Middle section of a micro servo's case; 300,000 a year. Datum: upper face z = 0, gear pin axis x = y = 0, lead toward -x.
- Covers meet it at z = 0 and -8, 23 x 11.5 outside. It must pass a 23.4 x 11.9 panel hole.
- Upper cover's inside: radius 5.12 about x = -6, side walls y = ±4.85, end wall x = 10.6, which from y = ±2.7 rounds off at radius 0.4 into the screw columns. The lower cover's end wall is the same.
- Gear pin Ø1.2, down to z = -2.35. The lowest gear on it runs on the shell at z = 0.1.
- Output bush Ø3 x 1.2 at x = -6, top at z = 0; 26 N sideways plus thrust.
- Motor at x = 5.7: can 8 (along x) x 10 x 12, nose Ø4 x 0.6; shaft stands 2.4 out, tip at z = 1.5.
- Angle sensor at x = -6: 8.9 (from x = -10.35 to -1.45) x 9 x 3.4, spigot Ø2.2 x 0.5, face at z = -1.8.
- Circuit board's top at z = -8.
- Four 1.2 screws pass at (±10.2, ±4.45).
- Three 1.2 wires leave at 40 degrees through the lower cover's 4.2 slot, centred at z = -12.95 on the end face; grip them against that cover's sill, 0.5 below their middle.

Three axes have to keep their distances, so one deck holds all their seats. I mould the shell in PA6, with about 0.6 degrees of draft.

The deck is 0.9 mm thick over the motor, which puts the shaft's tip at its height, and 1.2 mm round the output bush. Below that bush a boss narrows to the sensor's 2.2 mm spigot hole. This leaves a ledge 0.4 mm wide that carries the thrust, and the boss's end is the sensor's stop. Pin and bush seats are 0.04 mm tight. A boss lengthens the pin's seat downward.

The motor's flats keep it from turning in its pocket; beside its round sides about 0.6 mm of wall remains. Four crush ribs grip the sensor by up to 0.05 mm a side, and four square ribs reach down to the board.

Lips 0.8 mm high locate both covers, with 0.05 mm of play at each face. The two end lips at x = 10.55, one up and one down, are 5.4 mm wide, so they end at y = ±2.7, where the covers' end walls begin to round off; the corners of 6 mm lips run 0.06 mm into that rounding. The lower one is 0.7 mm thick, which puts it flush with the mouth of the motor's pocket at x = 9.85; at 0.75 mm it overhangs the pocket by 0.05 mm, an undercut. A 4.1 mm tongue closes the slot; its sloped, beaded tip presses on the wires.

The part in build123d (millimetres):

```python
"""Middle shell. Heights are from the base of the case: the brief's z = 0 is at 14.7 here."""

from math import cos, radians, tan
from typing import NamedTuple
from build123d import *

LENGTH = 23
WIDTH = 11.5
CORNER_R = 0.6
LOWER_SEAM = 6.7
UPPER_SEAM = 14.7
WALL, DRAFT, RIB_DRAFT, INSIDE_R, LEAD_IN = 0.9, 0.6, 0.5, 0.25, 0.15
PLAY, GAP = 0.05, 0.15  # at a face that locates, and at one that must stay clear
ROOM_X0, ROOM_X1, ROOM_W = -LENGTH / 2 + 1, LENGTH / 2 - WALL, WIDTH - 2 * WALL
DECK, POT_DECK = UPPER_SEAM - WALL, UPPER_SEAM - 1.2  # underside of the gear deck, thicker where it takes the output's thrust
LIP_H, LIP_W, SIDE_LIP_W, PAD_D, PAD_H = 0.8, 5.4, 3, 2.4, 0.1  # locating lips, at the end clear of the covers' rounded corners, and thrust pad
PARTITION_FOOT, PIN_BOSS_D, PIN_BOSS_FOOT = 9.2, 2.6, 11.3
RIB_XS, RIB_Y, RIB_W = (-8.45, -0.85), 4.65, 1  # ribs that reach down to the board
CRUSH_XS, CRUSH_D, CRUSH = (-5.6, -2.4), 1, 0.05  # ribs that grip the potentiometer's sides
SCREW_X, SCREW_Y = 10.2, 4.45
CLEAR_D = 1.4
COLUMN_R = 1.35
SEATS = {-SCREW_X: 2.6, SCREW_X: 0.4}  # height of the screw heads' seats in the lower cover, at each end
SCREWS = [(x, y) for x in SEATS for y in (-SCREW_Y, SCREW_Y)]
BACKLASH, FAST_BACKLASH = 0.015, 0.035  # off each gear's teeth; more off wheels 1 to 3, whose play hardly reaches the horn


class Gear(NamedTuple):
    module: float
    teeth: int
    shift: float
    foot: float  # height of the teeth's lower end in the case
    face: float
    pressure_angle: float = 20
    stub_d: float = 0  # outside diameter, where the teeth are cut short
    backlash: float = BACKLASH

    pitch_r = property(lambda g: g.module * g.teeth / 2)
    tip_r = property(lambda g: g.stub_d / 2 or g.pitch_r + g.module * (g.shift + 1))
    root_r = property(lambda g: g.pitch_r + g.module * (g.shift - 1.25))
    top = property(lambda g: g.foot + g.face)


MODULE = 0.3  # the shop's finest hob; the first three stages would be module 0.2
PIN_END_PLAY = 0.25
SPINDLE_END_PLAY = 0.1
WHEEL_GAP = 0.35  # between wheels that overlap: more than the lower one can rise
MOTOR_PINION = Gear(MODULE, 7, 0.55, 14.8, 1.4, stub_d=2.92)
WHEEL_1 = Gear(MODULE, 31, -0.55, UPPER_SEAM + GAP, 0.6, backlash=FAST_BACKLASH)
WHEEL_2 = Gear(MODULE, 32, -0.55, WHEEL_1.top + WHEEL_GAP, 0.6, backlash=FAST_BACKLASH)
PINION_2 = Gear(MODULE, 8, 0.55, WHEEL_2.top, 1.9, stub_d=3.24)
WHEEL_3 = Gear(MODULE, 32, -0.55, WHEEL_2.top + WHEEL_GAP, 1.3, backlash=FAST_BACKLASH)
PINION_3 = Gear(MODULE, 10, 0.2, WHEEL_3.top, 4.5, 25, stub_d=3.66)  # the last stage has 25 degree teeth, for their broad root
OUTPUT_WHEEL = Gear(MODULE, 30, -0.2, PINION_2.top + SPINDLE_END_PLAY, 2.8, 25)  # 200 MPa at the root at stall, 70 at the lasting load
PIN_X = 0
OUTPUT_X = PIN_X - PINION_3.pitch_r - OUTPUT_WHEEL.pitch_r
MOTOR_X = PIN_X + WHEEL_1.pitch_r + MOTOR_PINION.pitch_r
PIN_D, PIN_L, PIN_TOP = 1.2, 12, 24.35
EDGE = 0.1
NYLON_PRESS = 0.04  # of the gear pin and the deck bush in their moulded seats
WHEEL_ROOM_R = 5.12
DECK_BUSH_D = 3
DECK_BUSH_L = 1.2
MOTOR_D = 10
MOTOR_FLATS = 8
NOSE_D = 4
POT_W = 9
SPIGOT_D = 2.2
POT_TOP = POT_DECK - 0.6
TONGUE_W = 4.1
TONGUE_PROUD = 0.35
EXIT_Z, EXIT_SLOPE, PINCH = 1.75, 40, 1  # the lead's middle at the end face, its slope, the gap that grips it
NOSE_R = 0.2
BEAD_R = 0.3
BEAD_H = 0.1
TONGUE_BEAD_X = -11.1
ON_FLOOR = (Align.CENTER, Align.CENTER, Align.MIN)


def level(z):
    return Plane.XY.offset(z)


def room_outline(x0, x1, round_motor=False):
    """The inside of the case between x0 and x1, less the columns round the screws and, if asked, the wall round the motor."""
    with BuildSketch() as room:
        with Locations(((x0 + x1) / 2, 0)):
            Rectangle(x1 - x0, ROOM_W)
        with Locations(*SCREWS):
            Circle(COLUMN_R, mode=Mode.SUBTRACT)
        if round_motor:
            add(Pos(MOTOR_X, 0) * motor_outline(WALL + PLAY), mode=Mode.SUBTRACT)
        fillet(room.vertices(), INSIDE_R + LEAD_IN)
    return room.sketch


def pocket(outline, mouth, floor):
    """What a drafted core with a rounded end leaves between two heights."""
    with BuildPart() as core:
        extrude(level(mouth) * outline, floor - mouth, dir=(0, 0, 1))
        draft(core.faces().filter_by(Plane.XY, reverse=True), level(mouth), DRAFT if floor > mouth else -DRAFT)
        fillet(core.edges().group_by(Axis.Z)[-1 if floor > mouth else 0], INSIDE_R)
    return core.part


def screw_holes(diameter):
    with BuildSketch() as holes:
        with Locations(*SCREWS):
            Circle(diameter / 2)
    return holes.sketch


def motor_outline(gap=0.0):
    with BuildSketch() as can:
        Circle(MOTOR_D / 2 + gap)
        Rectangle(MOTOR_FLATS + 2 * gap, 2 * MOTOR_D, mode=Mode.INTERSECT)
    return can.sketch


def board_ribs():
    with BuildSketch() as ribs:
        with Locations(*[(x, side * RIB_Y) for x in RIB_XS for side in (-1, 1)]):
            Rectangle(RIB_W, RIB_W)
    return ribs.sketch


def exit_height(x, above):
    """Height at x of a face that runs beside the lead in its slot, so far above the lead's middle."""
    return EXIT_Z + (x + LENGTH / 2) * tan(radians(EXIT_SLOPE)) + above / cos(radians(EXIT_SLOPE))


def tongue_outline():
    """The jaw over the lead, seen from the side: a rounded tip, a slope and a bead."""
    outer, lean = -LENGTH / 2 - TONGUE_PROUD, (LOWER_SEAM - EXIT_Z) * tan(radians(DRAFT))
    with BuildSketch() as tongue:
        Polygon((ROOM_X0, LOWER_SEAM), (outer, LOWER_SEAM), *[(x, exit_height(x, PINCH / 2)) for x in (outer + lean, ROOM_X0 - lean)], align=None)
        fillet(tongue.vertices().sort_by(Axis.Y)[:2], NOSE_R)
        with Locations((TONGUE_BEAD_X, exit_height(TONGUE_BEAD_X, PINCH / 2 + BEAD_R - BEAD_H))):
            Circle(BEAD_R)
    return tongue.sketch


with BuildPart() as shell:
    with BuildSketch(level(LOWER_SEAM)):
        RectangleRounded(LENGTH, WIDTH, CORNER_R)
    extrude(amount=UPPER_SEAM - LOWER_SEAM, taper=DRAFT)

    # Pockets for potentiometer and motor, with a partition that carries the gear pin
    add(pocket(room_outline(ROOM_X0, MOTOR_X - 2 * WALL, round_motor=True), LOWER_SEAM, POT_DECK), mode=Mode.SUBTRACT)
    add(pocket(room_outline(ROOM_X0, MOTOR_X), LOWER_SEAM, PARTITION_FOOT), mode=Mode.SUBTRACT)
    add(pocket(Pos(MOTOR_X, 0) * motor_outline(GAP), LOWER_SEAM, DECK), mode=Mode.SUBTRACT)
    with BuildSketch(level(POT_DECK)):
        with Locations((PIN_X, 0)):
            Circle(PIN_BOSS_D / 2)
    extrude(amount=PIN_BOSS_FOOT - POT_DECK, taper=DRAFT)
    with BuildSketch(level(POT_DECK)):  # boss under the deck bush, which the potentiometer stops on
        with Locations((OUTPUT_X, 0)):
            Circle(DECK_BUSH_D / 2 + WALL)
    extrude(amount=POT_TOP - POT_DECK, taper=DRAFT)
    with BuildSketch(level(POT_DECK)):  # ribs that stand on the board, and crush ribs that grip the potentiometer
        add(board_ribs())
        with Locations(*[(x, side * (POT_W / 2 + CRUSH_D / 2 - CRUSH)) for x in CRUSH_XS for side in (-1, 1)]):
            Circle(CRUSH_D / 2)
    extrude(amount=LOWER_SEAM - POT_DECK, taper=RIB_DRAFT)

    # Lips that locate the covers, and the first gear's thrust pad
    with BuildSketch(level(UPPER_SEAM)):
        with Locations((OUTPUT_X, 0)):
            Circle(WHEEL_ROOM_R - PLAY)
            Circle(WHEEL_ROOM_R - PLAY - WALL, mode=Mode.SUBTRACT)
            Rectangle(WIDTH, WIDTH, align=(Align.MIN, Align.CENTER), mode=Mode.SUBTRACT)
        with Locations((ROOM_X1 - PLAY - WALL / 2, 0)):
            Rectangle(WALL, LIP_W)
        with Locations((MOTOR_X + 1, 0)), GridLocations(0, ROOM_W - 2 * PLAY - WALL, 1, 2):
            Rectangle(SIDE_LIP_W, WALL)
    extrude(amount=LIP_H)
    chamfer(shell.edges().group_by(Axis.Z)[-1], LEAD_IN)
    with BuildSketch(level(LOWER_SEAM)):
        with Locations((ROOM_X1 - PLAY, 0)):
            Rectangle(ROOM_X1 - PLAY - MOTOR_X - MOTOR_FLATS / 2 - GAP, LIP_W, align=(Align.MAX, Align.CENTER))  # flush with the mouth of the motor's pocket
    extrude(amount=-LIP_H)
    chamfer(shell.edges().group_by(Axis.Z)[0], LEAD_IN)
    with Locations((PIN_X, 0, UPPER_SEAM)):
        Cylinder(PAD_D / 2, PAD_H, align=ON_FLOOR)

    # Tongue that closes the bottom cover's slot and pinches the lead
    with BuildPart():
        with BuildSketch(level(LOWER_SEAM)):
            Rectangle(2 * LENGTH, TONGUE_W)
        extrude(amount=-LOWER_SEAM, taper=DRAFT)
        extrude(Plane.XZ * tongue_outline(), TONGUE_W, both=True, mode=Mode.INTERSECT)

    for x, z, top, diameter in ((MOTOR_X, DECK, UPPER_SEAM, NOSE_D), (OUTPUT_X, POT_TOP, POT_DECK, SPIGOT_D)):
        with Locations(Location((x, 0, z), (180, 0, 0))):
            CounterSinkHole(diameter / 2, diameter / 2 + LEAD_IN, top - z, 90)
    with Locations((OUTPUT_X, 0, UPPER_SEAM)):
        CounterSinkHole((DECK_BUSH_D - NYLON_PRESS) / 2, DECK_BUSH_D / 2 + EDGE, DECK_BUSH_L, 90)
    with Locations((PIN_X, 0, UPPER_SEAM + PAD_H)):
        CounterSinkHole((PIN_D - NYLON_PRESS) / 2, PIN_D / 2 + EDGE, UPPER_SEAM + PAD_H - (PIN_TOP - PIN_L - PIN_END_PLAY), 90)
    extrude(level(LOWER_SEAM) * screw_holes(CLEAR_D), UPPER_SEAM - LOWER_SEAM, mode=Mode.SUBTRACT)

result = shell.part
```
